A gantry loader's base needs an upright at the front of each side, 120 a year, to carry up to 10 kN down into the front foot. Taking the foot plate's top as zero, a level sill 140 mm wide and 160 mm high butts against the upright's rear from zero upward, and a level brace 140 mm wide, 120 mm high and 4 mm in the wall arrives from behind with its top at 880 mm and its front end cut at 45°, longest along the top. A parts magazine rolls past 77 mm from the sill's centre line, and the shop floor is wet with coolant.

The post has to close a corner with the brace, so I use the same 140 × 120 × 4 mm hollow section in mild steel. Its 140 mm side lies across the machine, flush with sill and brace, and leaves 7 mm to the passing magazine.

The top is sawn at 45°: the post is 880 mm long at the front and 760 mm at the rear. The two mitres close both tubes without a separate cap, and the weld runs round matching edges. The foot end is square.

The post has a vent. Without one, post and brace are a single sealed hollow once the foot plate and the brace's rear end are welded on, and the heated air can blow through the last seam and leave a pinhole for coolant. So I put a 6 mm hole through the rear wall, on the centre line and 80 mm above the foot: there it opens into the sill, which breathes through a vent in its rear cap.

Strength does not decide the section: 10 kN over about 1,950 mm², the section at the vent, is 5 MPa. Matching the brace does. One mitre, one square cut and the vent hole are all the work before welding, and the post is painted with the base.

The part in OpenSCAD (millimetres):

```openscad
// Front post. z = 0 is at half its height, 440 above the foot plate's top; its front is toward -y.
// SILL_Z and BRACE_TOP are heights above the shop floor.

$fn = 96;

POST_W = 140;
POST_H = 120;
POST_WALL = 4;
SILL_Z = 40;
BRACE_TOP = 920;
VENT_D = 6;
VENT_UP = 80;  // opens into the sill; its height above the foot
eps = 1;

length = BRACE_TOP - SILL_Z;

module rounded_rectangle(w, h, r) {
    offset(r = r)
        square([w - 2 * r, h - 2 * r], center = true);
}

// Hollow section about the origin.
module tube_section(w, h, wall) {
    difference() {
        rounded_rectangle(w, h, 2 * wall);
        rounded_rectangle(w - 2 * wall, h - 2 * wall, wall);
    }
}

// Everything above a 45 degree plane through the corner, falling toward +y.
module mitre(corner, size) {
    translate(corner)
        rotate([-45, 0, 0])
            translate([-size / 2, -size / 2, 0])
                cube(size);
}

difference() {
    translate([0, 0, -length / 2])
        linear_extrude(length + eps)
            tube_section(POST_W, POST_H, POST_WALL);

    mitre([0, -POST_H / 2, length / 2], 4 * POST_H);

    // through the rear wall only
    translate([0, POST_H / 2, VENT_UP - length / 2])
        rotate([90, 0, 0])
            cylinder(d = VENT_D, h = 4 * POST_WALL, center = true);
}
```
